Rear shell of a display and key panel on a surveying instrument. Datum: the point of its seat on the frame that lies behind the middle of the front shell; x across, y up the slope, heights toward the user.

- **Frame seat:** about 80 mm wide, from y -30 to 47, leaning 27.5°; M3 threads at x ±33, y -17 and 27.
- **Loom:** leaves at x 0, y 24, through a grommet for a 12 mm hole in 2.5 mm.
- **Front shell:** 158 x 98 mm, corners 5 mm; its rim ends at height 9.7, on foam that works at 0.7 mm.
- **Key board:** underside at 12.05. Six M2 screws hold board and front: x ±72, y ±43.5; x 30, y 43.5; x 18, y -43.5.
- **Display:** 87 x 65 mm, middle at x -21, y 5.5, back at 7.9; it wants padded support, 1.4 mm when squeezed.
- **Loads:** 20 N finger push anywhere.
- IP54, -20 to +50 °C. 3,000 a year.

The panel overhangs its seat by 39 mm each side, and a finger must not make it give. A shallow aluminium tray does that: 20 x 39 N mm on the floor alone is under 8 MPa, and the rim stiffens it further. A356 also takes M2 threads that survive service.

At 3,000 a year a gravity die pays, where a pressure die would be dear. It asks for draft, so the sides slope 5° and the posts 2.5° to 5°. Floor and rim are 2.5 mm. The grommet fixes the floor, which is near the thin end for this process.

Six posts rise to the board's underside at 12.05 and are tapped M2. Six slim ones between them hold the board up under the keys. Four of 7 mm end at 6.5, which leaves 1.4 mm for the display's pads. The rim ends at height 9, where the foam lies. Only the threads and mounting holes are machined; the loom's hole is cast.

Standing free, the six M2 posts would clear the rim's long sides by only 0.17 mm at height 9 and run into them below 7.7, and no die holds so thin an edge. So each post is joined to the rim by a web just wider than itself, 6 mm at height 9, where it ends, and the four in the corners are joined to both sides. The two slim posts at x -22, y ±43 have such a web too, 4 mm wide: between them and the rim the die would be 1.8 mm thick at height 9, and only 0.9 mm at the floor. The webs slope 2.5°. They make the corners some 8 mm thick, which set last, so the die is chilled there to keep the metal round the threads sound.

The model, in CadQuery:

```python
"""Panel back. The origin is the middle of the front shell's face, 17 mm over the seat: z is the brief's height less 17."""

import math
import cadquery as cq


def tan(degrees):
    return math.tan(math.radians(degrees))


def corners(x, y):
    return [(a * x, b * y) for a in SIDES for b in SIDES]


SIDES = (-1, 1)
WALL = 2.3  # of the front shell
THICK_GASKET = 1.4
PITCH = {1.6: 0.35, 2: 0.4, 2.5: 0.45, 3: 0.5, 4: 0.7, 5: 0.8}  # metric coarse
PANEL_W = 158
PANEL_H = 98
PANEL_T = 17
PANEL_SPLIT = 8
PANEL_SCREWS = [*corners(72, 43.5), (30, 43.5), (18, -43.5)]
PANEL_MOUNTS = [(x, y) for x in (-33, 33) for y in (-17, 27)]
PANEL_PORT, PORT_D = (0, 24), 12
DISPLAY_AT = (-21, 5.5)
WINDOW_T = 1
WINDOW_TAPE = 0.8
DISPLAY_T = 5
DISPLAY_PROPS, DISPLAY_PROP_D = [(DISPLAY_AT[0] + x, DISPLAY_AT[1] + y) for x, y in corners(37.5, 26.5)], 7  # padded posts behind the display take the finger's push
MAT_T = 1.2
BOARD_T = 1.6


def slab(u0, u1, v0, v1, radius, start, end, draft):
    """A block with rounded corners between two levels; it narrows by the draft toward the end, or widens by a negative one."""
    figure = cq.Sketch().rect(abs(u1 - u0), abs(v1 - v0)).vertices().fillet(radius)
    middle = ((u0 + u1) / 2, (v0 + v1) / 2, start)
    return cq.Workplane("XY", origin=middle).placeSketch(figure).extrude(end - start, taper=draft)


def posts(points, diameter, start, end, draft):
    """Round posts between two levels, of that diameter at the end, and wider by the draft at the start."""
    length = abs(end - start)
    root = diameter / 2 + length * tan(draft)
    way = cq.Vector(0, 0, math.copysign(1, end - start))
    post = cq.Solid.makeCone(root, diameter / 2, length, cq.Vector(0, 0, 0), way)
    return cq.Workplane("XY", origin=(0, 0, start)).pushPoints(points).eachpoint(lambda at: post.moved(at), True)


def tapped(points, height, size, depth):
    """Tapped holes down from a level, to the depth of their thread, with the core hole and the drill's point."""
    radius, pitch = size / 2, PITCH[size]
    core, end = radius - pitch / 2, depth + 2 * pitch
    section = [(0, 0), (radius, 0), (radius, -depth), (core, -depth), (core, -end), (0, -end - core * tan(31))]
    tool = cq.Workplane("XZ").polyline(section).close().revolve(360, (0, 0), (0, 1)).val()
    return cq.Workplane("XY", origin=(0, 0, height)).pushPoints(points).eachpoint(lambda at: tool.moved(at), True)


def panel_slab(inset, end):
    x, y = PANEL_W / 2 - inset, PANEL_H / 2 - inset
    return slab(-x, x, -y, y, 5 - min(inset, 3), -PANEL_SPLIT, end, 5)


KEY_BOARD_Z = -WALL - MAT_T + 0.15 - BOARD_T  # the mat is squeezed a little
WINDOW_Z = -WALL - WINDOW_TAPE - WINDOW_T
DISPLAY_Z = WINDOW_Z - DISPLAY_T
KEY_BOARD_PROPS = [(40, 10), (58, -10), (41, -22), (-22, -43), (-70, 0), (-22, 43)]
RIM_WEBS = [(x, y, 3) for x, y in PANEL_SCREWS] + [(x, y, 2) for x, y in KEY_BOARD_PROPS if abs(y) > 40]  # x, y, half width at the top; no die fits between these posts and the rim


def panel_back_casting():
    back = panel_slab(0, -PANEL_T).faces("<Z").edges().fillet(2.5)
    hollow = panel_slab(2.5, -PANEL_T + 2.5).faces("<Z").edges().fillet(1.5)
    for x, y, half in RIM_WEBS:  # left standing in the hollow; those in the corners reach both sides
        sides = (x - half, x + half) if abs(x) < 60 else (x - math.copysign(half, x), math.copysign(90, x))
        hollow = hollow.cut(
            slab(*sides, y - math.copysign(half, y), math.copysign(60, y), half - 0.2, -PANEL_SPLIT, -PANEL_T + 2.4, -2.5)
        )
    return (
        back.cut(hollow)
        .union(posts(PANEL_SCREWS, 5.4, -PANEL_T + 2.4, KEY_BOARD_Z, 2.5))
        .union(posts(KEY_BOARD_PROPS, 3, -PANEL_T + 2.4, KEY_BOARD_Z, 3))
        .union(posts(DISPLAY_PROPS, DISPLAY_PROP_D, -PANEL_T + 2.4, DISPLAY_Z - THICK_GASKET, 5))
        .cut(posts([PANEL_PORT], PORT_D, -PANEL_T + 2.5, -PANEL_T, 5))
    )


def make_panel_back():
    mounts = cq.Workplane("XY", origin=(0, 0, -PANEL_T + 2.5)).pushPoints(PANEL_MOUNTS).circle(3.4 / 2).extrude(-4)
    return panel_back_casting().cut(tapped(PANEL_SCREWS, KEY_BOARD_Z, 2, 6.5)).cut(mounts)


result = make_panel_back()
```
